Small job, tight space. A spur pinion sits on the end of a servomotor's keyed shaft, against a shoulder, and something has to stop it from creeping off.

The pinion's bore is 28 mm, and its tooth roots lie on a circle 48.75 mm across. The shaft ends 1 mm inside the pinion's end face and has an M8 thread in its centre. An M8 button-head screw goes in there; its head is 14 mm across and 4.4 mm high. From the pinion's end face to the nearest gearbox face there are only 9 mm, and they must hold your piece and the screw's head with some air left.

The teeth are straight, so they give no steady thrust. The key carries the torque. It all runs in gear oil at up to 3,000 rpm. Two to a robot: 800 a year.

The piece must bear on the pinion, not on the shaft, which ends 1 mm deeper. A plain disc wider than the bore does that.

I choose 38 mm across. That leaves a ring about 5 mm wide on the pinion's end face, outside the 28 mm bore, and stays well inside the tooth roots, so the mating gear's teeth never come near it.

Thickness is set by the 9 mm of room. At 3 mm, with a head of 4.4, the stack is 7.4 mm high and 1.6 mm of air remains to the gearbox face. The hole is 9 mm, the normal clearance for M8.

At 3 mm the disc can't take the screw's usual torque. At 25 N m an M8 of class 8.8 pulls with about 17 kN, on a lever of 7 mm from the edge of the head to the edge of the bore. Across the disc's middle that bends with 17,000 x 7 / π = 38,000 N mm, on a section of 29 x 3² / 6 = 43.5 mm³: about 870 MPa. C45 bar yields at 300 to 400 MPa, so the disc would dish toward the shaft's end. I therefore have the screw tightened to 5 N m only, and set in threadlocker, since so light a pull wouldn't surely keep it from working loose. Both stand in the program as a note for the assembly drawing. A fifth of the torque gives 3.4 kN and 175 MPa, and with no steady thrust that is enough to keep the pinion on its shoulder.

The disc is turned from C45 bar and parted off. The outer edge has a 0.5 mm chamfer on the side of the screw's head; the side toward the pinion stays full. Tumbling removes the burrs, which matters in a gearbox. It runs in oil, so it needs no coating.

The part in build123d (millimetres):

```python
"""Pinion washer."""

from typing import NamedTuple
from build123d import *

class Holes(NamedTuple):
    """Like holes in a face whose normal points out of the metal."""
    face: Plane
    points: list
    d: float
    depth: float
    pitch: float = 0          # of the thread, if they are tapped
    sink: tuple = (0, 0)      # counterbore: diameter, depth
    through: bool = False
    reamed: bool = False
    cone: float = 0           # diameter of a 90 degree countersink


def level(z, x=0, y=0, way=1):
    """A level face that looks up (1) or down (-1)."""
    return Plane((x, y, z), x_dir=(1, 0, 0), z_dir=(0, 0, way))


def clear(face, points, thread, depth, sunk=0):
    return Holes(face, points, CLEARANCE[thread], depth, 0, (COUNTERBORE[thread], sunk) if sunk else (0, 0), True)


CLEARANCE = {3: 3.4, 4: 4.5, 5: 5.5, 6: 6.6, 8: 9, 10: 11, 12: 13.5, 16: 17.5, 20: 22, 24: 26}
COUNTERBORE = {5: 10, 6: 11, 8: 15, 10: 18, 12: 20, 16: 26, 20: 33, 24: 48}
CENTRE = [(0, 0)]
LEAD = 1                           # lead-in chamfer
RUN_OUT = 3                        # pitches drilled beyond a blind thread
PINION_WASHER_THICK = 3


def turned(profile, on=Plane.XY, mode=Mode.ADD, arc=360, start=0, blend=None):
    """Revolves a profile of (radius, height) about the normal of a face. blend: {corner's number: radius}."""
    across = on.x_dir.rotate(Axis((0, 0, 0), on.z_dir), start)
    with BuildSketch(Plane(on.origin, x_dir=across, z_dir=across.cross(on.z_dir))) as half:
        with BuildLine():
            Polyline(*profile, close=True)
        make_face()
        for k, radius in (blend or {}).items():
            fillet(half.vertices().sort_by_distance((*profile[k], 0))[0], radius)
    revolve(half.sketch.faces(), Axis(on.origin, on.z_dir), arc, mode=mode)


def drill(*groups):
    for h in groups:
        steps = [(h.d, h.depth), h.sink]
        if h.pitch and not h.through:
            steps.append((tap_drill(h), h.depth + RUN_OUT * h.pitch))
        for d, depth in steps:
            if d:
                with BuildSketch(h.face.offset(LEAD)) as pattern:
                    with Locations(*h.points):
                        Circle(d / 2)
                extrude(pattern.sketch, -depth - LEAD, mode=Mode.SUBTRACT, clean=False)
        for p in h.points if h.cone else ():
            countersink(Plane(h.face * Pos(*p)), h.cone)


def countersink(face, d):
    turned([(0, -d / 2), (d / 2 + LEAD, LEAD), (0, LEAD)], face, Mode.SUBTRACT)


def tap_drill(h):
    return round(h.d - h.pitch + 0.001, 1)


def stepped(steps, z, lead=LEAD):
    """The outline of a shaft or bore from z through steps of (diameter, end), with a chamfer at both ends (negative in a bore)."""
    points = []
    for d, to in steps:
        points += [(d / 2, z), (d / 2, to)]
        z = to
    (r0, z0), (r1, z1) = points[0], points[-1]
    return [(r0 - lead, z0), (r0, z0 + abs(lead)), *points[1:-1], (r1, z1 - abs(lead)), (r1 - lead, z1)]


def from_profiles(outside, bore=None, *holes):
    with BuildPart() as piece:
        turned(outside + (bore[::-1] if bore else [(0, outside[-1][1]), (0, outside[0][1])]))
        drill(*holes)
    return piece.part


# For the assembly drawing: the M8 is tightened to 5 N m only, in threadlocker; its usual 25 would dish the disc
PINION_WASHER = ([(19, 0), *stepped([(38, PINION_WASHER_THICK)], 0, LEAD / 2)[2:]], None, clear(level(PINION_WASHER_THICK), CENTRE, 8, PINION_WASHER_THICK))

result = from_profiles(*PINION_WASHER)
```
